When a pool robot's pump stops, the dirt in its tray mustn't fall back out of the suction mouth. I need the flap that shuts it. The pump's 60 L/min should open it, and it must close under water by its own weight, without a spring.

The mouth is a chimney with its top at z 30 (from the pool floor). The opening is 34 x 116 mm, centred at x = y = 0, with a 2.2 mm wall round it. For the hinge the tray has two open saddles, 4.4 mm wide, with their centre at x 30, z 31, from y ±39.4 to ±42.6. Washers of 9 mm, centred at x 35.4, y ±41, close them from above at z 33.3; each lies on a 6.4 mm screw boss. Two narrow sloping stops stand at y ±31, beyond the hinge, to catch the flap at 70°. Sand and leaves pass through. 40,000 a year.

Closing by weight under water settles the material: PP would float open. ASA is about 7% heavier than water, so the flap's 12 cm³ leave just under a gram to shut it. That is little, so the hinge has to run loose.

The lid is a flat plate of 42 x 124 x 2 mm, which covers the opening by 4 mm all round. Trunnions of 4 mm turn in the 4.4 mm saddles, and are bare from the ears outward. Thicker shoulders beside them could keep the flap in line with 0.6 mm of play at each end, but they wouldn't run loose: at 5.6 mm across they would cut 0.08 mm into the washers, and 0.23 mm when the flap slides up to a saddle. Even at 5 mm they would rub on the screw bosses, since the trunnions can also shift 0.2 mm sideways in the saddles. So the ears keep the flap in line between the bosses, with 0.7 mm of play at each end, and the bare trunnions clear the washers by over 0.4 mm.

Two ears carry the trunnions and run on 12 mm past the axis. At 70° the flats of these tails lie on the stops. The lid's weight is then still on the mouth's side of the hinge, so it falls back when the flow ends. The mould parts through the trunnions and needs no slide.

The model, in OpenSCAD:

```openscad
// Mouth flap.

$fn = 96;

SIDES = [1, -1];
MOUTH_Z = 30;
FLAP_AXIS_X = 30;
FLAP_T = 2;
TRUNNION_D = 4;
SADDLE_Y = 41;
FLAP_AXIS_Z = MOUTH_Z + FLAP_T / 2;
EAR_Y = 31;
EAR_W = 12;
EAR_TAIL = 12;
MOUTH_FLAP = [-21, 21, -62, 62, 6];  // u0, u1, v0, v1, radius


module oblong(u0, u1, v0, v1, radius) {
    offset(r = radius)
        translate([u0 + radius, v0 + radius])
            square([u1 - u0 - 2 * radius, v1 - v0 - 2 * radius]);
}


module ear(side) {
    start = MOUTH_FLAP[1] - 2;
    translate([start, side * EAR_Y - EAR_W / 2, MOUTH_Z])
        cube([FLAP_AXIS_X + EAR_TAIL - start, EAR_W, FLAP_T]);
}


module trunnion(side) {
    start = EAR_Y - EAR_W / 2 + 1;
    translate([FLAP_AXIS_X, side * start, FLAP_AXIS_Z])
        rotate([-90 * side, 0, 0])
            cylinder(d = TRUNNION_D, h = SADDLE_Y + 4 - start);
}


module flap() {
    translate([0, 0, MOUTH_Z])
        linear_extrude(FLAP_T)
            oblong(MOUTH_FLAP[0], MOUTH_FLAP[1], MOUTH_FLAP[2], MOUTH_FLAP[3], MOUTH_FLAP[4]);
    for (side = SIDES) {
        ear(side);
        trunnion(side);  // bare, to clear washers and bosses
    }
}

flap();
```
